This is the floor and back of a control ledge along a wafer scrubber's front. x counts from the cabinet's left, y from its front, z from two rails' tops.

- Rails: y 22 to 53.75, and 92.25 to 124 from x 34.7 to 1465.3, with central M5 threads at x 350 and 1250. Two arms, level with them, cross the gap between them at x 34.7 to 66.45 and 1433.55 to 1465.3.
- Five covers stand on it, with M3 threads in their feet at y 73 and x 31.5, 69.5, 88.5, 276.5, 295.5, 483.5, 502.5, 999.5, 1018.5 and 1469.5. Their feet cross both rails and bring 300 N of leaning.
- From below, at y 73: ribbon cables with plugs at x 240 and 447; harnesses in grommets for 16 holes at x 1090 and 1150.
- From behind: one such grommet at x 50, z 17.
- Close the back to z 50, against splashes from wet lanes.
- Room: x 20 to 1480, y 20 to 125.
- 40 a year.

Floor and back are one sheet with one fold, so there is no seam between the wet lanes and the switches. It is 304, 1.52 thick, laser cut and folded to an L of 103 x 50, 1456 long.

The covers' feet press it onto the rails, so 300 N of leaning hardly bends it. Its ends reach 13 past the back rail, where the folded back stiffens them.

The cover screws and the floor's cable openings lie at y 73, in the gap between the rails. The screws can therefore be driven from below and don't show on top. Those at x 31.5 and 69.5 stand either side of the left arm, and their 5.7 button heads pass it by only 0.35 and 0.2. If welding leaves the arm further off than that, its side must be filed to let them by. The two ribbon windows are 44 x 30, so a cable passes with its plug already on, and 4.25 remains to each rail. The other cables get round 16 holes for their grommets.

Four 5.5 holes take the screws into the rails. The laser cuts every hole in the flat, which suits 40 a year, as no tool has to be paid for.

CAD program (OpenSCAD, mm):

```openscad
// Ledge shelf. The finished part has x = 0 at the cabinet's middle, 750 from its left;
// y = 0 is the cabinet's front, and z = 0 the rails' tops.

$fn = 96;
eps = 0.01;

SKIN = 1.52;
TUBE = 31.75;
CLEAR_3 = 3.4;
CLEAR_5 = 5.5;
SMALL_GROMMET_HOLE = 16;
LENGTH = 1500;
DEPTH = 915;
HEIGHT = 950;
MID_X = LENGTH / 2;
INSET = 22;
LEDGE_Z = 900;
LEDGE_Y = [21, 124];
LEDGE_SCREW_Y = 73;
LEDGE_FOOT = 14;
LEDGE_RAIL_Y = [INSET + TUBE / 2, LEDGE_Y[1] - TUBE / 2];
SHELF_SCREW_X = [350, 1250];
KEYPAD_W = 205;
KEYPAD_X = [80, 287];  // front, rear
STOP_PLATE_X = [23, 78];
BLANK_X = [494, 1008];
SWITCH_PANEL_X = [1010, 1478];
KEYPAD_RIBBON_X = 160;

COVERS_X = [STOP_PLATE_X, for (x = KEYPAD_X) [x, x + KEYPAD_W], BLANK_X, SWITCH_PANEL_X];
SHELF_WINDOW_X = [for (x = KEYPAD_X) x + KEYPAD_RIBBON_X];
SHELF_GROMMET_X = [1090, 1150];  // lamps, mains
STOP_CABLE_AT = [50, 917];  // x, z

function arc(centre, r, from, to, steps = 24) =
    [for (i = [0 : steps]) let (a = from + (to - from) * i / steps) centre + r * [cos(a), sin(a)]];

// The section of the sheet, bent up at the rear: y across, z up.
module folded(y, height, t = SKIN) {
    bend = [y[1] - 2 * t, 2 * t];
    polygon(concat(
        [[y[0], 0]],
        arc(bend, 2 * t, -90, 0),
        [[y[1], height], [y[1] - t, height]],
        arc(bend, t, 0, -90),
        [[y[0], t]]
    ));
}

module rounded_rectangle(size, radius) {
    offset(r = radius)
        square([size[0] - 2 * radius, size[1] - 2 * radius], center = true);
}

// Holes through the flat of the shelf.
module drill(d, xs, ys = [LEDGE_SCREW_Y]) {
    for (x = xs, y = ys)
        translate([x, y, -eps])
            cylinder(d = d, h = SKIN + 2 * eps);
}

translate([-MID_X, 0, 0])
difference() {
    translate([INSET, 0, 0])
        rotate([90, 0, 90])
            linear_extrude(LENGTH - 2 * INSET)
                folded(LEDGE_Y, HEIGHT - LEDGE_Z);

    drill(CLEAR_5, SHELF_SCREW_X, LEDGE_RAIL_Y);
    for (x = COVERS_X)
        drill(CLEAR_3, [x[0] + LEDGE_FOOT - 5.5, x[1] - LEDGE_FOOT + 5.5]);
    for (x = SHELF_WINDOW_X)
        translate([x, LEDGE_SCREW_Y, -eps])
            linear_extrude(SKIN + 2 * eps)
                rounded_rectangle([44, 30], 6);
    drill(SMALL_GROMMET_HOLE, SHELF_GROMMET_X);
    translate([STOP_CABLE_AT[0], LEDGE_Y[1] + eps, STOP_CABLE_AT[1] - LEDGE_Z])
        rotate([90, 0, 0])
            cylinder(d = SMALL_GROMMET_HOLE, h = 2 * SKIN);
}
```
